This part winds the cords of a robot's lift: one cord winds on to raise it while a second winds off, and the reverse. Two a year.

Datum: the face toward the motor; z along the axis, outward.
- A metal hub, 22 mm in diameter and 10 long, fills z 0 to 10. It has four M3 threads on a 16 mm circle, open toward +z. The motor's 6 mm shaft runs through it and ends at z 13.
- Cords are 1 mm thick. They leave at z 7.5 (lift) and 19.5 (return), and each moves 730 mm.
- The lift cord asks up to 35 N, at the end of the stroke. The motor gives 0.98 N m lasting and 2.06 N m at stall.
- A fixed 4 mm rod runs parallel to the axis, 34.9 mm away. On it, at z 19.5, turns a roller 13 mm in diameter and 7 long that keeps the return cord in place. Three collars 8 mm in diameter sit on the rod at z -3 to 2, 10.8 to 15.8 and 23.2 to 28.2; their set screws point away from the spool.

The lift should go out in under 3 s with the motor turning at 110 rpm under load. Up to 30 mm of width is free.

730 mm in 3 s at 110 rpm needs at least 133 mm of cord a turn. A 52 mm core gives π x 53 = 167 mm, so the stroke takes 4.4 turns and 2.4 s. At 26.5 mm radius, 35 N asks 0.93 N m, which the motor's lasting 0.98 N m covers; at stall it pulls the cord with 78 N.

Two grooves 9 mm wide hold those turns and two dead ones side by side in one layer, so the radius stays the same. Three 3 mm flanges, 60 mm across, clear the rod by 2.9 mm and its collars by 0.9 mm. The roller reaches 1.6 mm in between them.

It is printed in PETG, outer face down, with support in both grooves, as the flanges above them overhang by 4 mm. The hub sits in a 22.4 mm pocket, and four screws clamp a 10 mm web to it, with their heads sunk 7 mm. At stall each screw takes 2.06 N m / 8 mm / 4 = 64 N. Both cords are tied through a 2 mm hole in the middle flange.

CAD program (CadQuery, mm):

```python
"""Spool."""

import cadquery as cq

m3_clear = 3.4
spool_d = 60
spool_core = 52
spool_w = 27
spool_flange = 3
spool_hub_d = 22
spool_hub_l = 10
hub_circle = 16
spool_web = 10

core, f = spool_core / 2, spool_flange
mid = (spool_w - f) / 2

spool = cq.Workplane("XY").circle(core).extrude(spool_w)
for z in (0, mid, spool_w - f):
    spool = spool.union(cq.Workplane("XY", origin=(0, 0, z)).circle(spool_d / 2).extrude(f))

spool = spool.cut(cq.Workplane("XY").circle(spool_hub_d / 2 + 0.2).extrude(spool_hub_l))
spool = (
    spool.faces(">Z")
    .workplane(origin=(0, 0, spool_w))
    .hole(2 * 3.3)
    .faces(">Z")
    .workplane(origin=(0, 0, spool_w))
    .polarArray(hub_circle / 2, 45, 360, 4)
    .cboreHole(m3_clear, 2 * 3.2, spool_w - spool_hub_l - spool_web)
)

# both cords are tied through the middle flange, and keep two dead turns
spool = spool.cut(cq.Workplane("XY", origin=(core + 1.2, 0, mid)).circle(1).extrude(f))

result = spool
```
